The site's drain pipe joins a machine here, at the horizontal leg of an elbow under a polypropylene drain box. The elbow's vertical leg is a polypropylene pipe, 41.3 mm outside and 31.8 inside, cut at 45 degrees; its axis stands 37 in front of the box's rear face, and the two axes meet 30 below the box. The site's coupling takes pipe of the same two diameters and needs 35 mm of it clear behind the box; water at up to 7 L/min runs through without pressure, and 300 pieces are used a year.

Since the vertical leg is polypropylene, the same pipe is used here and the two mitres are welded together. The bore stays 31.8 throughout, without a step to hold water.

The only free size is the length. Measured along its axis to the corner it is 80, which puts the end 80 − 37 = 43 mm behind the box, 8 more than the coupling needs. The pipe's upper side passes 9 mm under the box.

It is sawn square at one end and at 45 degrees at the other. The 4.75 mm wall gives the weld a broad face.

The part in OpenSCAD (millimetres):

```openscad
// Drain outlet. It points to the rear, where the site's pipe joins it.
// z runs from its free end to the elbow's corner; x points down in the machine.

$fn = 96;

OUTLET_D = 41.3;
OUTLET_BORE = 31.8;
OUTLET_LONG = 80;

eps = 0.01;

module sleeve(d, bore, length) {
    difference() {
        cylinder(d = d, h = length);
        translate([0, 0, -eps])
            cylinder(d = bore, h = length + 2 * eps);
    }
}

// Everything below a 45 degree plane that crosses the z axis at length.
module below_mitre(d, length) {
    reach = d / 2 + 1;
    rotate([90, 0, 0])
        linear_extrude(height = 2 * reach, center = true)
            polygon([
                [-reach, -1],
                [reach, -1],
                [reach, length + reach],
                [-reach, length - reach]
            ]);
}

intersection() {
    sleeve(OUTLET_D, OUTLET_BORE, OUTLET_LONG + OUTLET_D);
    below_mitre(OUTLET_D, OUTLET_LONG);
}
```
